A lamp's head rolls round the arm's axis and nods on a cross hinge, and one 16 mm barrel has to house both motions. Its datum is the end toward the arm. There a fixed collar carries a stop lug, 1.3 mm wide on a 6.2 mm radius, spanning 30 degrees between the centres of its round ends and reaching 1.9 mm in; a fixed spigot has a 10.95 mm shank that ends at 6 mm under a head 13.2 mm across and 2 mm thick; then come a 13 mm spring and a 13.35 mm cup. The hinge axis is at 30.5 mm, with a 13.2 mm ball on two pins whose 4.45 mm heads turn in the barrel; the ball's 9 mm neck must nod 68 degrees one way and about 22 the other. The spring pushes with 300 N, roll must stop after 300 degrees, with the lug at mid-roll opposite the side to which the neck nods 68 degrees, and 4,000 are made a year, brass-coloured.

Most of the work is turning and milling, so the sleeve is free-cutting steel, brass plated. It is 35 mm long. A lip bored 11 mm and 6 mm long turns on the shank and is drawn against the spigot's head; beyond it a 13.5 mm bore takes spring, cup and ball, with a 1.25 mm wall.

The lug runs in a curved track, 2 mm wide and 2.3 mm deep, in the end face. It stops the roll after 300 degrees and leaves 0.8 mm of wall outside it.

A slot 9.2 mm wide, starting 28.4 mm up, lets the neck nod and stops it at 68 degrees. The other way the neck meets the rim, 4.5 mm past the hinge.

The 4.5 mm pin holes are reamed in line. Each carries 150 N on 4.45 x 1.25 mm, or 27 MPa.

The part in FreeCAD (millimetres):

```python
"""Swivel sleeve."""

import FreeCAD as App
import Part
from FreeCAD import Vector
from math import cos, degrees, pi, radians, sin, tan

EDGE = 0.3  # edge break
SWIVEL_D = 16
SLEEVE_L = 35
SLEEVE_BORE, LIP_BORE, LIP_L, NOSE_L = 13.5, 11, 6, 4.5  # the nose reaches past the ball's centre
LUG_R = 6.2
LUG_W = 1.3
LUG_ARC = 30
TRACK_W, TRACK_DEPTH = 2, 2.3
ROLL_MIN, ROLL_MAX, TILT_MAX = -60, 240, 68
SLOT_W, SLOT_CORNER = 9.2, 2.5
PIN_HEAD = 4.5
NECK_D = 9
SLEEVE_PIN = SLEEVE_L - NOSE_L
SLOT_END = SLEEVE_PIN + SLEEVE_BORE / 2 / tan(radians(TILT_MAX)) - NECK_D / 2 / sin(radians(TILT_MAX))
TRACK_ARC = ROLL_MAX - ROLL_MIN + LUG_ARC - degrees((TRACK_W - LUG_W) / LUG_R)
TRACK_START = -(ROLL_MIN + ROLL_MAX) / 2 - TRACK_ARC / 2

sleeve = Part.makeCylinder(SWIVEL_D / 2, SLEEVE_L)
sleeve = sleeve.makeChamfer(EDGE, [e for e in sleeve.Edges if isinstance(e.Curve, Part.Circle)])
sleeve = sleeve.cut(Part.makeCylinder(SLEEVE_BORE / 2, SLEEVE_L - LIP_L, Vector(0, 0, LIP_L)))
sleeve = sleeve.cut(Part.makeCylinder(LIP_BORE / 2, SLEEVE_L))

pin_hole = Part.makeCylinder(PIN_HEAD / 2, 2 * SWIVEL_D, Vector(-SWIVEL_D, 0, SLEEVE_PIN), Vector(1, 0, 0))

# the stop lug's track; its ends run square into the bore
end = radians(TRACK_START + TRACK_ARC)
track_r = LUG_R + TRACK_W / 2
corner_x = LUG_R * cos(end) - TRACK_W / 2 * sin(end)
corner_y = LUG_R * sin(end) + TRACK_W / 2 * cos(end)
rim_x, rim_y = track_r * cos(end), track_r * sin(end)
mid_x = LUG_R * cos(end) + TRACK_W / 2 * cos(end + pi / 4)
mid_y = LUG_R * sin(end) + TRACK_W / 2 * sin(end + pi / 4)
apex = Vector(0, TRACK_W / 2 / cos(end), 0)
corner_1, corner_2 = Vector(corner_x, corner_y, 0), Vector(-corner_x, corner_y, 0)
rim_1, rim_2 = Vector(rim_x, rim_y, 0), Vector(-rim_x, rim_y, 0)
outline = [
    Part.LineSegment(apex, corner_1),
    Part.Arc(corner_1, Vector(mid_x, mid_y, 0), rim_1),
    Part.Arc(rim_1, Vector(0, -track_r, 0), rim_2),
    Part.Arc(rim_2, Vector(-mid_x, mid_y, 0), corner_2),
    Part.LineSegment(corner_2, apex),
]
track = Part.Face(Part.Wire([c.toShape() for c in outline])).extrude(Vector(0, 0, TRACK_DEPTH))

# the neck tilts into this slot, so that the shade can look down from a raised arm
slot = Part.makeBox(SLOT_W, SWIVEL_D, SLEEVE_L, Vector(-SLOT_W / 2, 0, SLOT_END))
slot = slot.makeFillet(SLOT_CORNER, [e for e in slot.Edges if abs(e.tangentAt(e.FirstParameter).y) > 0.9])

result = sleeve.cut(pin_hole).cut(track).cut(slot)
Part.show(result)
```
